- Needed: 150 a year, for a battery robot that works outdoors; the place is covered but damp.
- The part is the lower half of a clamp round the front of an electric push rod.
- Datum: the rod's axis, along y, at z = 0; y = 0 is the clamp's middle.
- Rod: tube of 22 mm diameter, which ends 12 mm ahead of the clamp's middle.
- Upper half: its joint face stands 0.3 mm above the axis. Two M4 screws come down through it at x = ±20.
- Below: two rubber cushions, 15 mm in diameter, at x = ±20. Their tops lie 17 mm under the axis, and each has an M4 thread that takes these screws.
- Load: the thrust goes to a pin at the rod's far end. The clamp carries the 0.42 kg rod, with jolts of 5 g: about 20 N.

Twenty newtons need no strength, so the neighbours set the sizes. The part is a small block milled from 6061, 56 x 16 x 16.7 mm.

The length of 56 covers both cushions, whose outer edges reach x = ±27.5. The height follows from the cushions' tops at 17 mm, and leaves 6 mm of metal under the 22 mm bore.

The joint face stops 0.3 mm short of the rod's axis. With the upper half set back as much, 0.6 mm stays open between them, so the screws squeeze the tube and not the two faces.

Both screws pass through 4.5 mm holes and end in the cushions. The same two screws thus close the clamp and hold it down. Between hole and bore 6.7 mm remains.

The clamp is 16 mm wide along the rod, which keeps it 4 mm behind the tube's end.

The model, in FreeCAD:

```python
"""Lower mount, drawn upside down: z = 0 is the rod's axis, and the face that rests on the cushions is at z = 17."""

import FreeCAD as App
import Part
from FreeCAD import Vector

PLATE_T = 5
TUB_TOP = 178
DECK_Z = TUB_TOP + PLATE_T
PLUG_Z = 215
CLAMP_SCREWS = 40
ROD_TUBE = 22
CLEAR = {2: 2.4, 2.5: 2.9, 3: 3.4, 4: 4.5, 5: 5.5, 6: 6.6, 8: 9}


def clamp_half(height):
    half = Part.makeBox(56, 16, height - 0.3, Vector(-28, -8, 0.3))
    holes = [Part.makeCylinder(ROD_TUBE / 2, 16, Vector(0, -8, 0), Vector(0, 1, 0))]
    for x in (-CLAMP_SCREWS / 2, CLAMP_SCREWS / 2):
        holes.append(Part.makeCylinder(CLEAR[4] / 2, height, Vector(x, 0, 0)))
    return half.cut(holes)


mount = clamp_half(PLUG_Z - DECK_Z - 15)

result = mount
Part.show(result)
```
